Please design the grip of an oven drawer, the piece that the user's fingers close round. It is pulled about five times an hour, with less than 25 N, and what the user holds must stay below 55 °C.

Two stainless posts carry it, 64 mm apart on a level line. They stand out from the drawer's flat front, which is our datum. From 15.5 mm out each post is a plain 5 mm round, and it ends at 20 mm. The grip has to find its distance from the front by these ends, and nothing of the joint should show from the user's side.

The drawer's window begins 16 mm above the posts' line and must stay in view; the bench is 22 mm below it. Flux residue is wiped off with alcohol. One per oven makes 3,000 a year.

A plain round bar is comfortable to pull and easy to wipe. I saw it from bright 304 bar, turn the ends, drill it across in a jig with a flat-bottomed drill and polish it. Stainless needs no coating that alcohol or wear could spoil, and it can be silver-brazed to the posts.

The bar is 9 mm thick. With its axis 20 mm from the drawer, 15.5 mm remain behind it for the fingertips, and it stays well below the window. It is 96 mm long, 16 mm past each post. Even 25 N at one end bends it with only 25 x 16 = 400 N mm, so the grip decides the thickness and strength doesn't.

The two holes are 5.1 mm wide, which leaves 0.05 mm a side for the solder to creep into. They stop at the bar's axis. The posts' ends seat on their floors and set the distance, and the front of the bar stays unbroken. Both ends have a 0.5 mm chamfer.

The 55 °C limit is still open. The bar is bare metal and takes its heat from the drawer's front through the posts, so it gets no hotter than the front does, but I don't know how hot that gets. If the front stays below 55 °C, so does the grip. If it doesn't, the grip itself must be measured on an oven that has run for some hours, before any bars are ordered.

The model, in FreeCAD:

```python
"""Handle bar, along z with its middle at the origin.

Its holes open toward +x, where the drawer's front lies at x = 20.
"""

import FreeCAD as App
import Part
from FreeCAD import Vector

HANDLE_L = 96
HANDLE_D = 9
HANDLE_PITCH = 64
HANDLE_CHAMFER = 0.5
POST_TIP_D = 5
POST_PLAY = 0.1

bar = Part.makeCylinder(HANDLE_D / 2, HANDLE_L, Vector(0, 0, -HANDLE_L / 2))
rims = [e for e in bar.Edges if isinstance(e.Curve, Part.Circle)]
bar = bar.makeChamfer(HANDLE_CHAMFER, rims)

holes = [
    Part.makeCylinder(
        (POST_TIP_D + POST_PLAY) / 2, HANDLE_D, Vector(0, 0, z), Vector(1, 0, 0)
    )
    for z in (-HANDLE_PITCH / 2, HANDLE_PITCH / 2)
]
bar = bar.cut(holes)

result = bar
Part.show(result)
```
